The rod of a jaw cylinder pushes on a pin in the middle of a wide grapple jaw, far from the jaw's side plates. A link on each side of the rod should pass the force on close by. Datum: the rod pin's axis.

- Round the pin sits a boss of 100 mm diameter.
- A cross tube of 80 mm diameter runs parallel to it, 57 mm further out and 106 mm lower.
- Both go right through the link and are joined to it. They must slide in easily, and lie at their true places meanwhile.
- Force per link: 73 kN, in a direction that changes as the jaw swings.
- Wet, dirty and knocked about.
- 600 links a year.

Two round members 120 mm apart need a short, stiff tie that works in every direction. The simplest shape is a slot outline, 152 mm wide and 272 mm long, with its end arcs centred on the two axes. It is laser cut from 25 mm S355.

The holes are 101.5 and 81.5 mm, 1.5 mm over their members. Each is set 0.75 mm high, so that boss and tube rest in the bottom of their holes at the true position while they are welded.

About 25 mm of plate remains beside the boss. A pull along the plate gives 73 kN / (2 × 25 × 25 mm²) = 58 MPa. Between the holes 29 mm is left, enough for a weld round each. The plate has nothing on its faces, so the same one serves on either side of the rod.

CAD program (FreeCAD, mm):

```python
"""Rod lug. Ties a rod boss to the upper cross tube, next to the cylinder's eye."""

import FreeCAD as App
import Part
from FreeCAD import Vector

ROD_PIN = (737, -46)  # cylinder's rod pin, from the hinge
TUBE_PLAY = 1.5
CHEEK_T = 25
EYE_D = 100
CROSS_TUBES = [(794, -152), (920, -334)]
CROSS_D = 80
ROD_LUG_W = 152


def tube_holes(d, *centres):
    """Cut holes with room for the torch's scatter; a tube lies in the bottom of its holes while it is welded."""
    return [
        Part.makeCylinder((d + TUBE_PLAY) / 2 + 0.02, CHEEK_T, Vector(x, y + TUBE_PLAY / 2, 0))
        for x, y in centres
    ]


ends = (ROD_PIN, CROSS_TUBES[0])
a, b = [Vector(x, y, 0) for x, y in ends]
along = (b - a).normalize() * (ROD_LUG_W / 2)
across = Vector(-along.y, along.x, 0)

outline = Part.Wire([
    Part.Arc(a + across, a - along, a - across).toShape(),
    Part.LineSegment(a - across, b - across).toShape(),
    Part.Arc(b - across, b + along, b + across).toShape(),
    Part.LineSegment(b + across, a + across).toShape(),
])
part = Part.Face(outline).extrude(Vector(0, 0, CHEEK_T))
part = part.cut(tube_holes(EYE_D, ends[0]) + tube_holes(CROSS_D, ends[1]))

result = part
Part.show(result)
```
